Inside a toy quadcopter this part carries the battery and, above it, the circuit board. 200,000 a year.

- Datum: x forward from the craft's middle, z from the ground, mm.
- Cell: soft pouch 57 x 25 x 10, slid in by hand from the rear; lies from x −54 to 3, underside z 65.6. It swells by a tenth and warms at 4.5 A.
- Seats: two bosses at (−2, ±15.5), tops at z 64.9, for 1.4 screws.
- Door pegs: 2.4 across, axis at x −48, z 63.3, from 9.6 to 13.2 each side, in open-topped beds level with z 64.9; behind x −50 these step up to z 65.6 and carry the cell's rear end. They must not lift out. Between them the door's knuckle turns, 4.4 across.
- Board: underside z 80.9; four 1.6 holes at x −0.5 and −12.5, y ±12.3, two of them for screws.
- Two 1.6 battery leads pass near (−53, −5) above the cell, at z 82.7 and 84.4; a pull must not reach their solder.
- Top shell: two ribs reach down to z 77.3 at x −53.5 to −51, from 12 to 12.9 each side, and hold the bay's rear end down.

A pouch cell must not meet an edge or be squeezed, so the floor is flat and the room is 25.8 mm wide and 11 high. The mouth flares by 1.9 mm on each side to guide the cell in. PP at 0.7 mm is light and stiff enough, since the lower shell carries the loads.

The floor runs rearward over the door's pegs, 0.4 mm above them, which locks the hinge without another part. The top shell's ribs keep this end down, since the bay's screws are 46 mm away. It is notched in the middle for the knuckle. Four long slots let air reach the cell, and the side walls drop to 4.5 mm between their piers.

Four ledges carry posts for the board: two take screws, two have pegs that locate it. Under each ledge the floor is open, so the core reaches up through it and the mould needs no slide. Two slender posts stand about 1.5 mm apart at their tips and pinch the 1.6 mm leads. This keeps the leads in place but does not take a pull: the lower lead, 5.4 mm above the roof, bends each post by 0.08 mm, which presses with 1.3 N and holds about 1 N by friction, and the upper lead is hardly gripped. A tug by hand is easily 10 N, so the board's designer is asked for hot-melt glue 4 mm high round the feet of both, laid once they are soldered and bent to the rear. It grips 20 mm² of each lead, so 10 N on one shears it at 0.5 MPa, about half of what such glue holds on PVC, and the pull goes into the board instead of the solder.

The model, in CadQuery:

```python
"""Battery bay. A tray with a flat floor for the cell. Behind, the floor runs on over the whole of the door's pegs."""

import math
import cadquery as cq

SKIN = 0.7
RIB_DRAFT = 0.6
PILOT = 1.1
CLEAR = 1.6
BOSS = 3.0
SKID_X = -2
CELL_T = 10
CELL_Z = 65.6
BAY_HALF, BAY_FRONT, BAY_REAR, BAY_FOOT, BAY_ROOF = 12.9, 3.2, -56, CELL_Z - SKIN, CELL_Z + 1.1 * CELL_T  # the cell may swell by a tenth
BAY_THROAT, BAY_FLARE, BAY_SILL = -50.5, 1.9, 4.5  # where its mouth ends, and how much wider this is; height of the low walls
BAY_SLOTS, BAY_SLOT_W = (-9, -4.2, 4.2, 9), 2.6  # along its floor, to cool the cell
BAY_SCREWS = [(SKID_X, 15.5), (SKID_X, -15.5)]
PACK_LEAD = 1.6
CLIP_X = -53.2
CLIP_Y = -5
HINGE_X = -48
KNUCKLE_R = 2.2
CRADLE_REAR = -50
TONGUE_HALF = 9.6
DOOR_GAP = 0.3
BOARD_X = -6.5
BOARD_Z = 80.9
BOARD_T = 0.8
BOARD_SCREWS, BOARD_PEGS = [(6, 12.3), (-6, -12.3)], [(-6, 12.3), (6, -12.3)]
BOARD_HOLES = BOARD_SCREWS + BOARD_PEGS


def tan(degrees):
    return math.tan(math.radians(degrees))


def post(x, y, root, tip, d, draft=RIB_DRAFT):
    """An upright boss, or the pin that cores a hole: d across at its tip, wider toward its root."""
    h, base, way = abs(tip - root), cq.Vector(x, y, root), cq.Vector(0, 0, tip - root)
    if draft:
        return cq.Solid.makeCone(d / 2 + h * tan(draft), d / 2, h, base, way)
    return cq.Solid.makeCylinder(d / 2, h, base, way)


def lead_in(x, y, z, way, d, size=0.3):
    """The chamfer at the mouth of a bore that runs from z toward way."""
    return cq.Solid.makeCone(d / 2 + size, d / 2 - 0.05, size + 0.05, cq.Vector(x, y, z), cq.Vector(0, 0, way))


def pilot(x, y, mouth, floor, d=PILOT):
    """A cored hole for a screw or peg, with its lead-in."""
    return cq.Workplane(obj=post(x, y, mouth, floor, d, 0)).union(lead_in(x, y, mouth, math.copysign(1, floor - mouth), d))


def slab(x0, x1, y0, y1, z0, z1):
    corner = (min(x0, x1), min(y0, y1), min(z0, z1))
    return cq.Workplane("XY", origin=corner).box(abs(x1 - x0), abs(y1 - y0), abs(z1 - z0), centered=False)


def rib(x0, x1, y0, y1, root, tip, draft=RIB_DRAFT):
    """An upright rib or pocket: these sizes at its tip, wider toward its root."""
    (x0, x1), (y0, y1) = sorted((x0, x1)), sorted((y0, y1))

    def ring(g, z):
        points = [(x0 - g, y0 - g, z), (x1 + g, y0 - g, z), (x1 + g, y1 + g, z), (x0 - g, y1 + g, z)]
        return cq.Wire.makePolygon([cq.Vector(*p) for p in points], close=True)

    return cq.Solid.makeLoft([ring(abs(tip - root) * tan(draft), root), ring(0, tip)], True)


def across(points, half):
    """A profile of (x, z) drawn across the craft."""
    return cq.Workplane("XZ", origin=(0, half, 0)).polyline(points).close().extrude(2 * half)


SIDES = (1, -1)
SWITCH_Z = BOARD_Z + BOARD_T


def bay_mouth(wall):
    """The flared mouth from outside (wall 0), or its room, which is open below and at both ends."""
    def plan(z):
        half = BAY_HALF + SKIN - wall + (BAY_ROOF - z) * tan(RIB_DRAFT)
        points = [(BAY_THROAT + wall / 7, half), (BAY_THROAT - 0.5, half), (BAY_REAR, half + BAY_FLARE), (BAY_REAR - wall - 0.01, half + BAY_FLARE)]
        outline = points + [(x, -y) for x, y in points[::-1]]
        return cq.Wire.makePolygon([cq.Vector(x, y, z) for x, y in outline], close=True)

    return cq.Solid.makeLoft([plan(BAY_FOOT - wall), plan(BAY_ROOF + SKIN - wall)], True)


def under_ledges():
    """Through the floor, the room under each ledge that carries the board."""
    return [rib(BOARD_X + x - 2, BOARD_X + x + 2, math.copysign(abs(y) - 2, y), math.copysign(BAY_HALF, y), BAY_FOOT - 1, BAY_ROOF) for x, y in BOARD_HOLES]


top, wide, rear, sill = BAY_ROOF + SKIN, BAY_HALF + SKIN, CRADLE_REAR + 0.1, CELL_Z + BAY_SILL
edge, pier = HINGE_X + KNUCKLE_R + 0.4, BOARD_X - BOARD_SCREWS[0][0] - 2.5

bay = slab(rear, BAY_FRONT + SKIN, -wide, wide, BAY_FOOT, CELL_Z)
for side in SIDES:
    bay = bay.union(rib(BAY_THROAT - 0.5, BAY_FRONT + SKIN, side * BAY_HALF, side * wide, BAY_FOOT, top))
bay = bay.union(rib(BAY_FRONT, BAY_FRONT + SKIN, -BAY_HALF, BAY_HALF, BAY_FOOT, sill + 2))
bay = bay.union(bay_mouth(0))
for x, y in BAY_SCREWS:
    lug = slab(x - 1.9, x + 1.9, math.copysign(wide, y), y, BAY_FOOT, BAY_FOOT + 1.2)
    bay = bay.union(lug.union(post(x, y, BAY_FOOT, BAY_FOOT + 1.2, 3.8, 0)))
for x, y in BOARD_HOLES:
    bay = bay.union(slab(BOARD_X + x - 1.9, BOARD_X + x + 1.9, math.copysign(abs(y) - 1.9, y), math.copysign(wide, y), BAY_ROOF, top))
    bay = bay.union(post(BOARD_X + x, y, BAY_ROOF, BOARD_Z, BOSS - 0.4))
for x, y in BOARD_PEGS:
    bay = bay.union(post(BOARD_X + x, y, BOARD_Z, SWITCH_Z + 0.6, CLEAR - 0.4, 6))
# two posts keep the battery's leads in place; glue on the board takes a pull
for side in SIDES:
    bay = bay.union(post(CLIP_X, CLIP_Y + side * (PACK_LEAD / 2 + 0.85), top - SKIN / 2, top + 8.3, 1.8))

room = cq.Workplane(obj=bay_mouth(SKIN))
for ledge in under_ledges():
    room = room.union(ledge)
room = room.union(
    cq.Workplane("XY", origin=((edge + pier) / 2 + 1, 0, BAY_FOOT))
    .pushPoints([(0, y) for y in BAY_SLOTS])
    .slot2D(pier - edge - 3, BAY_SLOT_W)
    .extrude(SKIN)
)
room = room.union(across([(BOARD_X - 3, top + 1), (BOARD_X - 2, sill), (BOARD_X + 2, sill), (BOARD_X + 3, top + 1)], 20))
room = room.union(across([(HINGE_X, top + 1), (HINGE_X + 6, sill), (pier - 6, sill), (pier, top + 1)], 20))
room = room.union(across([(BAY_REAR - 1, 60), (rear, 60), (rear, CELL_Z + 0.2), (BAY_THROAT - 1, CELL_Z + 0.2), (BAY_REAR - 1, CELL_Z + 2.2)], 20))
notch = [(rear - 1, 60), (edge, 60), (edge, CELL_Z - 0.25), (edge + 1.2, CELL_Z + 0.05), (rear - 1, CELL_Z + 0.05)]
room = room.union(across(notch, TONGUE_HALF + DOOR_GAP))
for x, y in BAY_SCREWS:
    room = room.union(post(x, y, BAY_FOOT - 1, BAY_FOOT + 2, CLEAR, 0))
for x, y in BOARD_SCREWS:
    room = room.union(pilot(BOARD_X + x, y, BOARD_Z, top - 0.3))

result = bay.cut(room)
```
